- Joins a rotor drive and a spray lance to the end of a drone's arm.
- Datum: the arm tube's axis under the rotor; x outboard, z up.
- Arm tube: 35 mm outside, ending at x = 64, with 4 mm holes for screw tips in both sides (±y) at x = 0, 29 and 49. The rotor must be levelled round the tube at assembly, and then stay so.
- Drive: flat base at z = 24, 62 mm wide, held by M5 screws at x = ±15, y = ±26 that enter from below.
- The drive's electronics hang lower than its base inboard of x = -65.5.
- A lamp cap, 42 mm across, butts on the outboard end at x = 57.
- Lance: a 36 mm flange at z = -29, centred on x = 7, with M3 screws at (-6.5, -4.9) and (20.5, 4.9).
- Loads: 215 N of thrust and 9 N m about the vertical; a 30 N knock at the nozzle, 283 mm below the lance's flange.
- Four per aircraft, so 800 a year.

Levelling asks for a joint that turns freely and then locks. The tube therefore runs in a 35.1 mm bore with a slit below, and three M3 screws draw its two lugs together. Six short M3 screws in the ring's sides back the clamp up: their tips stand in the tube's holes, with 0.5 mm of play all round for the levelling.

Ring, flange and lugs share one section, so I extrude it in 6061-T6 and mill the rest. An extruded hole varies by more than the tube's 0.1 mm of play, so it is extruded undersize and bored to 35.1 mm. The flange is 62 mm wide and 4 mm thick. Its screws stand 14 mm outside the pedestal, so half the thrust bends it with 107 × 14 = 1,500 N mm, or about 10 MPa if only 58 mm of its length share it.

The lugs are 18 mm wide and end at z = -29, where the lance's flange seats. Its two screws go one into each lug, at the middle of the metal beside the slit, with 8.5 mm of thread. The lugs are cut back at both ends, and the ring's inboard end is swept up to the flange, which saves weight. Two upright slots pierce the ring's sides.

The model, in build123d:

```python
"""Motor mount."""

from build123d import *

SIDE_ROWS = (-90, 90)
HEAD_WELL = 6.5
MOUNT_FROM, MOUNT_TO, MOUNT_D, MOUNT_W, MOUNT_BORE = -65, 57, 41, 62, 35.1
FLANGE_Z = 20
SEAT_Z = 24
LUG_W, LUG_Z, LUG_FROM, LUG_TO, SLIT = 18, -29, -38, 31, 1.5
CLAMP_SCREWS, CLAMP_SCREW_Z = (26, 0, -27), -24.5
MOUNT_SCREWS, MOUNT_SLOTS, MOUNT_SLOT_W, MOUNT_SLOT_L = (0, 29, 49), (13, -15), 8.5, 30
MOUNT_SEAT = MOUNT_D / 2 - 0.3  # spot faces under the heads
MOTOR_BOLTS = [(x, y) for x in (-15, 15) for y in (-26, 26)]  # four M5 on a 60 mm circle
LANCE_X, LANCE_SCREWS, LANCE_THREAD = 7, [(-13.5, -4.9), (13.5, 4.9)], 8.5


def at(place, x=0, y=0, z=0):
    """A point of a local frame, in the part's frame."""
    return (place * Pos(x, y, z)).position


def mirrored(half):
    """An outline from its right half."""
    return half + [(-p[0], *p[1:]) for p in reversed(half)]


def outline(points, plane=Plane.XY):
    """A sketch through corners (x, y) or (x, y, radius)."""
    with BuildSketch() as sketch:
        Polygon(*[p[:2] for p in points], align=None)
        for x, y, radius in [p for p in points if len(p) == 3]:
            fillet(sketch.vertices().sort_by_distance((x, y, 0))[0], radius)
    return plane * sketch.sketch


def rod(d, start, end, mode=Mode.ADD):
    length = Vector(end) - Vector(start)
    add(Solid.make_cylinder(d / 2, length.length, Plane(start, z_dir=length)), mode=mode)


def bore(d, start, end):
    rod(d, start, end, Mode.SUBTRACT)


def block(xs, ys, zs, radius=0, along=Axis.Z, mode=Mode.ADD):
    box = Solid.make_box(xs[1] - xs[0], ys[1] - ys[0], zs[1] - zs[0], Plane((xs[0], ys[0], zs[0])))
    add(box.fillet(radius, box.edges().filter_by(along)) if radius else box, mode=mode)


def tapped(size, mouth, direction, depth):
    """A blind thread, drilled three pitches deeper."""
    mouth, direction = Vector(mouth), Vector(direction)
    bore(size, mouth, mouth + direction * depth)
    bore(size - PITCH[size], mouth, mouth + direction * (depth + 3 * PITCH[size]))


def in_rows(xs, rows, radius):
    """Places round a tube that lies along x, each with its z outward."""
    return [Rot(row, 0, 0) * Pos(x, 0, radius) for row in rows for x in xs]


def wall_threads(xs, rows, seat):
    """M3 through a socket's wall, each under a flat seat for the head."""
    for place in in_rows(xs, rows, seat):
        bore(3, at(place), at(place, z=-5))
        bore(HEAD_WELL, at(place), at(place, z=2))


PITCH = {3: 0.5, 4: 0.7, 5: 0.8}


def mount_section():
    with BuildSketch() as section:
        Circle(MOUNT_D / 2)
        add(outline(mirrored([(LUG_W / 2, LUG_Z, 1), (LUG_W / 2, 0), (12, 0), (12, FLANGE_Z, 1.5), (MOUNT_W / 2, FLANGE_Z), (MOUNT_W / 2, SEAT_Z)])))
        Circle(MOUNT_BORE / 2, mode=Mode.SUBTRACT)
    return section.sketch


MOUNT_TAIL = [(LUG_FROM + 1, LUG_Z - 1), (LUG_FROM - 4, 10, 26), (MOUNT_FROM - 1, FLANGE_Z - 3)]
MOUNT_CHIN = [(MOUNT_TO + 1, -MOUNT_D / 2), (LUG_TO + 4, -MOUNT_D / 2, 6), (LUG_TO - 1, LUG_Z - 1)]

with BuildPart() as mount:
    extrude(Plane.YZ.offset(MOUNT_FROM) * mount_section(), MOUNT_TO - MOUNT_FROM, dir=(1, 0, 0))
    extrude(outline(MOUNT_TAIL + [(MOUNT_FROM - 1, LUG_Z - 1)], Plane.XZ), MOUNT_W, both=True, mode=Mode.SUBTRACT)
    extrude(outline(MOUNT_CHIN + [(MOUNT_TO + 1, LUG_Z - 1)], Plane.XZ), MOUNT_W, both=True, mode=Mode.SUBTRACT)
    with BuildSketch(Plane.XZ):
        with Locations(*[(x, 0) for x in MOUNT_SLOTS]):
            SlotOverall(MOUNT_SLOT_L, MOUNT_SLOT_W, rotation=90)
    extrude(amount=MOUNT_W, both=True, mode=Mode.SUBTRACT)
    block((MOUNT_FROM, MOUNT_TO), (-SLIT / 2, SLIT / 2), (LUG_Z, 0), mode=Mode.SUBTRACT)
    wall_threads(MOUNT_SCREWS, SIDE_ROWS, MOUNT_SEAT)
    for x in CLAMP_SCREWS:
        bore(3.4, (x, 0, CLAMP_SCREW_Z), (x, LUG_W, CLAMP_SCREW_Z))
        bore(3, (x, 0, CLAMP_SCREW_Z), (x, -LUG_W, CLAMP_SCREW_Z))
    for x, y in MOTOR_BOLTS:
        bore(5.5, (x, y, FLANGE_Z), (x, y, SEAT_Z))
    for x, y in LANCE_SCREWS:
        tapped(3, (LANCE_X + x, y, LUG_Z), (0, 0, 1), LANCE_THREAD)

result = mount.part
```
